A small indoor robot has a rectangular frame: two side rails with a cross member near each end. This is the cross member.

- It stands between the side rails, whose inner faces are 200 mm apart, with its axis level with theirs. The side rails are 20 x 20 mm profile with 6 mm slots.
- It holds down the end edge of a flat deck, 3 mm thick, which reaches 4 mm past the member's inner face. The deck's top is 3.1 mm above the member's axis. Rubber strips under the deck's long edges, in the side rails' slots, carry it and press it upward.
- A wheel hangs 78 mm outside each side rail's axis and carries up to 27 N, so each end sees 2.1 N m of bending.
- The frame must come apart with a hexagon key, to free the deck.
- Dry indoor use. Four are needed a year.

Four a year call for stock, not a made section. A 20 x 20 slotted profile in 6063-T6, sawn square to 200 mm, matches the side rails and needs no drilling.

The slot does both jobs. On the inner face its 6.2 mm mouth takes the deck's 3 mm edge, and its 6.2 mm depth leaves about 2 mm beyond the 4 mm lap. The edge lies against the slot's upper lip, with 3.2 mm free below it: the member keeps the deck down, and the rubber strips in the side rails bear its weight. On the outer face it takes hammer nuts for the corner brackets, which undo with a key.

Bending hardly loads it. The four solid corners alone, each about 4 x 4 mm and 8 mm from the axis, give 4 x 16 x 8² = 4,100 mm⁴. With 2.1 N m that makes 2,100 x 10 / 4,100 = 5 MPa, far below what the alloy bears.

The part in build123d (millimetres):

```python
"""Cross rail."""

import math
from build123d import *

FRAME_W = 240
RAIL = 20  # slotted profile 20 x 20, slot 6
SLOT_W, SLOT_LIP, SLOT_ROOM, SLOT_DEPTH = 6.2, 1.6, 12, 6.2
SLOT_WALL = 3.1  # depth at which the slot starts to narrow
SLOT_STEP = 0.5
RAIL_CORE_D, RAIL_CORNER = 4.2, 1
CROSS_L = FRAME_W - 2 * RAIL


def polar(r, angle, centre=(0, 0)):
    return centre[0] + r * math.cos(math.radians(angle)), centre[1] + r * math.sin(math.radians(angle))


def turned(point, angle):
    return polar(math.hypot(*point), math.degrees(math.atan2(point[1], point[0])) + angle)


def rail_outline():
    """The slotted profile, anticlockwise."""
    half, floor = RAIL / 2, SLOT_ROOM / 2 - (SLOT_DEPTH - SLOT_WALL)
    flank = [(half, -half + RAIL_CORNER), (half, -SLOT_W / 2 - SLOT_STEP), (half - SLOT_STEP, -SLOT_W / 2 - SLOT_STEP), (half - SLOT_STEP, -SLOT_W / 2),
             (half - SLOT_LIP, -SLOT_W / 2), (half - SLOT_LIP, -SLOT_ROOM / 2), (half - SLOT_WALL, -SLOT_ROOM / 2), (half - SLOT_DEPTH, -floor)]
    corner = [polar(RAIL_CORNER, angle, (half - RAIL_CORNER, half - RAIL_CORNER)) for angle in (30, 60)]
    side = flank + [(x, -y) for x, y in reversed(flank)] + corner
    return [turned(point, 90 * k) for k in range(4) for point in side]


length = CROSS_L

with BuildPart() as part:
    with BuildSketch():
        Polygon(*rail_outline(), align=None)
        Circle(RAIL_CORE_D / 2, mode=Mode.SUBTRACT)
    extrude(amount=length / 2, both=True)

result = part.part
```
